Last gear of an AGV wheel drive. It takes torque from an idler and hands it to a half shaft that slides in from outboard. Measure along the axis from the case joint.

- Idler: 43 teeth, module 3, 20°, no profile shift, 136.5 mm away, its teeth from 1 to 29 mm outboard.
- Gear room: 24 mm deep outboard of the joint at this gear.
- Bearings: two 6009 (45 × 75 × 16), one from 0 to 16 inboard, the other from 30 to 46 outboard.
- Half shaft: involute spline, module 1.25, 26 teeth, 25° flanks, outside Ø35. It reaches 2 mm inboard of the joint.

Wheel speed is 75 rpm and peak torque 436 N·m. No wheel load reaches this part. It runs packed in grease. The wheel speed must be 43/48 of the idler's. 200 needed per year.

The speed ratio fixes 48 teeth, and 3 × (48 + 43) / 2 gives the 136.5 mm. The teeth are 22 mm wide and keep 1 mm to the case on both sides.

Gear, hubs and spline are one piece, so no key or press fit has to carry 436 N·m. The hubs are Ø45.01 journals for the two bearings, with Ø53 shoulders at the joint and 30 mm outboard. The whole gear is 62 mm long.

The spline runs right through. It leaves about 4.8 mm of wall in the journals, where the full torque would give 39 MPa in shear. A 1 mm lead-in at the outboard end helps the half shaft in.

Peak tooth force is 436 / 0.072 = 6.1 kN. I use 16MnCr5, hobbed, case-hardened and ground, with 0.5 mm radii at the shoulders, since hardened inside corners must not be sharp.

The model, in CadQuery:

```python
"""Output gear. z = 0 is the case joint, and z runs inboard; the hubs carry the two bearings."""

import math
import cadquery as cq


def polar(radius, angle):
    return radius * math.cos(math.radians(angle)), radius * math.sin(math.radians(angle))


EDGE = 0.5
BEARING_GRIP = 0.01
ROOT_R = 0.5  # in the inside corners of hardened pieces
B6009 = (45, 75, 16)
GEAR_ROOM = 24
CAVITY_DEPTH = 30
CASE_MODULE = 3
OUTPUT_TEETH = 48
CASE_BACKLASH = 0.1
GEAR_GAP = 1
GEAR_W = GEAR_ROOM - 2 * GEAR_GAP
OUTPUT_SHOULDER_D = 53
SPLINE_MODULE = 1.25
SPLINE_TEETH = 26
SPLINE_ANGLE = 25
SPLINE_D, SPLINE_MINOR_D = SPLINE_MODULE * (SPLINE_TEETH + 2), 30.5


def flank(module, teeth, backlash=0, pressure=20, tip=None, root=None):
    """One involute flank as (radius, half the tooth's angle), root first. Without a given root it has a hob's fillet."""
    alpha, pitch = math.radians(pressure), module * teeth / 2
    base, tip = pitch * math.cos(alpha), tip or pitch + module
    involute = lambda a: math.tan(a) - a
    half = lambda r: math.degrees((math.pi / 2 - backlash / module) / teeth + involute(alpha) - involute(math.acos(min(base / r, 1))))
    if root:
        return [(r, half(r)) for r in (root + (tip - root) * k / 5 for k in range(6))]
    root = pitch - module * 1.25
    start = root + 0.4 * module
    foot = min(math.degrees(0.25 * module / root), 0.7 * (180 / teeth - half(start)))
    fillet_points = [(root, half(start) + foot), (root + 0.13 * module, half(start) + 0.4 * foot)]
    return fillet_points + [(r, half(r)) for r in (start + (tip - start) * k / 6 for k in range(7))]


def toothed(teeth, side, z):
    """The outline of a gear with that flank, at the height z; a tooth stands at the angle 0."""
    (root, foot), (tip, crest) = side[0], side[-1]
    outline = cq.Workplane("XY", origin=(0, 0, z)).moveTo(*polar(root, -foot))
    for k in range(teeth):
        middle = 360 * k / teeth
        outline = (
            outline
            .spline([polar(r, middle - a) for r, a in side[1:]], includeCurrent=True)
            .threePointArc(polar(tip, middle), polar(tip, middle + crest))
            .spline([polar(r, middle + a) for r, a in side[-2::-1]], includeCurrent=True)
            .threePointArc(polar(root, middle + 180 / teeth), polar(root, middle + 360 / teeth - foot))
        )
    return outline.close()


SPLINE_BORE_FLANK = flank(SPLINE_MODULE, SPLINE_TEETH, pressure=SPLINE_ANGLE, tip=SPLINE_D / 2 + 0.2, root=SPLINE_MINOR_D / 2)

journal, low, high = B6009[0] + BEARING_GRIP, -CAVITY_DEPTH - B6009[2], B6009[2]

teeth = toothed(OUTPUT_TEETH, flank(CASE_MODULE, OUTPUT_TEETH, backlash=CASE_BACKLASH), -GEAR_GAP).extrude(-GEAR_W)
shoulder = cq.Workplane("XY").circle(OUTPUT_SHOULDER_D / 2).extrude(-CAVITY_DEPTH)
gear = (
    cq.Workplane("XY", origin=(0, 0, low))
    .circle(journal / 2)
    .extrude(high - low)
    .faces("<Z or >Z")
    .edges()
    .chamfer(EDGE)
    .union(shoulder)
    .union(teeth)
)

# inside corners (diameter, z)
corners = [
    (journal, 0),
    (journal, -CAVITY_DEPTH),
    (OUTPUT_SHOULDER_D, -GEAR_GAP),
    (OUTPUT_SHOULDER_D, -GEAR_GAP - GEAR_W),
]
gear = (
    gear.edges("%CIRCLE")
    .filter(lambda e: any(abs(2 * e.radius() - d) + abs(e.Center().z - z) < 0.01 for d, z in corners))
    .fillet(ROOT_R)
)

# splined bore, with its lead-in
bore = toothed(SPLINE_TEETH, SPLINE_BORE_FLANK, low).extrude(high - low)
lead_in = (
    cq.Workplane("XZ")
    .polyline([
        (0, low),
        (SPLINE_MINOR_D / 2 + 1, low),
        (SPLINE_MINOR_D / 2, low + 1),
        (SPLINE_MINOR_D / 2, low + 2),
        (0, low + 2),
    ])
    .close()
    .revolve(360, (0, 0), (0, 1))
)

result = gear.cut(bore).cut(lead_in)
```
